Each arm of a toy robot swings through 108° on one cross pin, which also has to keep the arm on. Design that pin.

Distances run outward from the bottom of a blind plastic sleeve in the chest, in mm. The sleeve is 13 deep and 10.4 across outside. The arm's hub follows at once and ends at 32.9. Beyond it there is room for a head, 5 high and up to 8.4 across. Both bores will be made to suit your pin. It is driven in from outside with a punch, after the arm is closed around it, and must not work loose in play.

Worst case: a child picks up the toy, 5 N, by the tip of one arm, 83 from the pin's axis, and it hangs sideways, so that its weight pulls along the pin. Two per toy, 400,000 a year.

Hanging sideways from the arm's tip, the toy bends the pin with 5 N × 83 mm = 415 N mm. A 5 mm round sees 415 / 12.3 = 34 MPa, little for soft steel. The thickness serves the plastic more than the pin: it spreads the load in the sleeve and still leaves 2.7 mm of wall around the bore.

The pin is 33 mm long under the head. 13 mm go into the sleeve, as a press fit, and 19.9 mm reach through the arm. The last 0.1 mm is play. Because the tip lands on the sleeve's floor, the punch cannot drive the head down and clamp the arm.

The head is 8 mm across and 1.6 mm high. It holds the arm on and gives the punch a flat target. The tip is tapered to find the bore. A plain shank with one head is a cold-heading job, with no turning.

The model, in build123d:

```python
"""Shoulder pin. Origin under the head, +z outward; the sleeve's bottom, from which the brief measures, is at the tip, z = -33."""

from build123d import *

SHOULDER_PIN, SHOULDER_PIN_L, SHOULDER_HEAD, SHOULDER_HEAD_H = 5, 33, 8, 1.6


def sketch(plane, outline):
    """A closed outline of corners (u, v) or (u, v, radius)."""
    with BuildSketch(plane) as drawn:
        Polygon(*[corner[:2] for corner in outline], align=None)
        for u, v, radius in [corner for corner in outline if len(corner) > 2]:
            fillet(drawn.vertices().sort_by_distance((u, v, 0))[0], radius)
    return drawn.sketch


def turned(plane, outline):
    """Revolves (radius, height) corners about the plane's z axis."""
    section = sketch(Plane(plane.origin, x_dir=plane.x_dir, z_dir=-plane.y_dir), outline)
    return revolve(section, Axis(plane.origin, plane.z_dir), mode=Mode.PRIVATE).solid()


def join(*solids):
    add(list(solids))


diameter = SHOULDER_PIN
length = SHOULDER_PIN_L
head = SHOULDER_HEAD
height = SHOULDER_HEAD_H

with BuildPart() as pin:
    join(turned(Plane.XY, [(0, height), (head / 2, height, 0.3), (head / 2, 0), (diameter / 2, 0), (diameter / 2, 0.5 - length), (diameter / 2 - 0.3, -length), (0, -length)]))

result = pin.part
```
